Users of an instant camera pick an effect by turning this dial with a thumb on its rim; with two per camera, 600,000 are needed a year. Heights count outwards from the floor on which a hollow-shaft encoder sits, 12 mm across and 2.6 mm high, with a 4.5 mm bore that measures 4.1 mm across its flat. The floor has a 4.75 mm hole whose boss ends at −2.2 mm and is open from behind; the well round the dial is 22.6 mm wide and 1.85 mm deep, and only finger force acts.

The encoder leaves one sensible way to hold the dial: a stem straight through it. The stem is 4.4 mm thick and 4.0 mm across its flat, and ends at −2.35 mm. A flanged 1.4 x 4 mm screw, fitted from behind, therefore seats on the stem and leaves 0.15 mm between flange and boss. The 1.1 mm pilot hole leaves 1.25 mm of wall behind the flat.

I mould the dial in ABS and paint it. It is a cap that rises to 4.8 mm, cored from behind, with a 1.3 mm top and a 1.25 mm skirt. The top clears the encoder by 0.9 mm.

For grip, the rim carries three staggered rows of 60 studs, each 0.9 mm wide and 0.3 mm high. Over the studs it measures 22 mm, which leaves 0.3 mm all round in the well. Four slides in the tool form the studs.

The part in FreeCAD (millimetres):

```python
"""Dial."""

import FreeCAD as App
import Part
from FreeCAD import Vector

SMALL_PILOT = 1.1
DIAL_D = 22
DIAL_H = 4.8
STUD_D, STUD_H, DIAL_STUDS = 1, 0.3, 60
STEM_D = 4.4
STEM_L = 2.35
FLAT = 0.4


def flatted(d, over, start, end):
    """A stem or bore along z that measures `over` across its flat, which faces +y."""
    beyond = Part.makeBox(d, d, end - start, Vector(-d / 2, over - d / 2, start))
    return Part.makeCylinder(d / 2, end - start, Vector(0, 0, start)).cut(beyond)


def stud(d=STUD_D):
    """One stud of a grip, sunk a little into its face."""
    return Part.makeCone(d / 2, 0.12, STUD_H + 0.05, Vector(-0.05, 0, 0), Vector(1, 0, 0))


def keyed_stem(top):
    """The stem that passes through an encoder and its well's floor, with the pilot hole for a flanged screw."""
    pilot = Part.makeCylinder(SMALL_PILOT / 2, 4.8, Vector(0, 0, -STEM_L))
    return flatted(STEM_D, STEM_D - FLAT, -STEM_L, top).cut(pilot)


r = DIAL_D / 2 - STUD_H
profile = [(0, DIAL_H), (0, DIAL_H - 1.3), (r - 1.8, DIAL_H - 1.3), (r - 1.3, DIAL_H - 2), (r - 1.25, 0.2), (r, 0.2), (r, DIAL_H - 1.3), (r - 1.3, DIAL_H)]
points = [Vector(x, 0, z) for x, z in profile]
dial = Part.Face(Part.makePolygon(points + points[:1])).revolve(Vector(0, 0, 0), Vector(0, 0, 1), 360)
for row in range(3):
    first = stud().translated(Vector(r, 0, 0.85 + row))
    studs = [
        first.rotated(Vector(0, 0, 0), Vector(0, 0, 1), (row * 180 + i * 360) / DIAL_STUDS)
        for i in range(DIAL_STUDS)
    ]
    dial = dial.fuse(studs)
dial = dial.fuse(keyed_stem(DIAL_H - 1)).removeSplitter()

result = dial
Part.show(result)
```
